A flat lid closes the rear opening of a robot's elbow housing, and needs a seal against dust and oil mist.

- The housing's end has the outline of a slot: two half circles of radius 55 mm, their centres 37 mm apart. The datum is the first centre, with x toward the second.
- The rim is 5 mm wide. Round each screw a boss of 10 mm diameter stands inside it.
- Four M4 screws: x = −38 and 75, y = ±31.7.
- Round each screw a stop, 7 mm in diameter and 1 mm high, sets the gap under the lid.
- The screws' holes in the lid are not sealed, so they must lie outside the sealed room.
- The lid is 2 mm sheet and must not bow between its screws.
- It is opened for service. 300 a year.

Soft material is needed, because a thin lid on four screws can't press a hard seal. I use closed-cell nitrile sponge, 1.5 mm thick. The stops squeeze it to 1 mm, by a third, however hard the screws are driven.

The shape is cut with a steel-rule die. It is a band 7.5 mm wide that starts 0.5 mm inside the outline, flush with the lid's edge, so nothing stands out past the housing. It overhangs the 5 mm rim inward, which allows for casting tolerance.

At each screw the band swings round the inside of the stop, and a notch 7.2 mm wide opens outward. The screw's hole then lies outside the seal.

These are also its weakest places. The strip inside each stop is 3.4 mm wide, and only 1.4 mm of it lies on the boss. They are the first spots to look at in a leak test.

CAD program (FreeCAD, mm):

```python
"""Elbow gasket."""

import math
import FreeCAD as App
import Part
from FreeCAD import Vector

ELBOW_OFFSET = 37  # between the centres of the two half circles
NOSE_R = 55
GASKET_FREE = 1.5
GASKET_STOP = 3.5


def oblong(a, b, r):
    along = (b - a).normalize() * r
    across = Vector(-along.y, along.x, 0)
    wire = Part.Wire([
        Part.LineSegment(a - across, b - across).toShape(),
        Part.Arc(b - across, b + along, b + across).toShape(),
        Part.LineSegment(b + across, a + across).toShape(),
        Part.Arc(a + across, a - along, a - across).toShape(),
    ])
    return Part.Face(wire).extrude(Vector(0, 0, GASKET_FREE))


def tail_outline(inset=0.0):
    """Outline of the housing's end, from the first centre along x; inset makes it smaller all round."""
    return oblong(Vector(0, 0, 0), Vector(ELBOW_OFFSET, 0, 0), NOSE_R - inset)


RIM_INSET = 5.5


def rim_points(*places):
    """Screw places along the rim: a pair at each x, each with the centre of its half circle."""
    points = []
    for x in places:
        centre = Vector(0 if x < 0 else ELBOW_OFFSET, 0, 0)
        y = round(math.sqrt((NOSE_R - RIM_INSET) ** 2 - (x - centre.x) ** 2), 1)
        points += [(Vector(x, s * y, 0), centre) for s in (1, -1)]
    return points


TAIL_SCREWS = rim_points(-38, 75)
width = 8

lugs = []
slots = []
for screw, centre in TAIL_SCREWS:
    # the slots run from the screws out past the edge
    edge = centre + (screw - centre).normalize() * (NOSE_R + 3)
    lugs.append(oblong(screw, edge, 2 * GASKET_STOP))
    slots.append(oblong(screw, edge, GASKET_STOP + 0.1))

# the opening leaves room for a lug round each screw
opening = tail_outline(width)
for lug in lugs:
    opening = opening.cut(lug)

piece = tail_outline(0.5).cut(opening)
for slot in slots:
    piece = piece.cut(slot)

result = piece.removeSplitter()
Part.show(result)
```
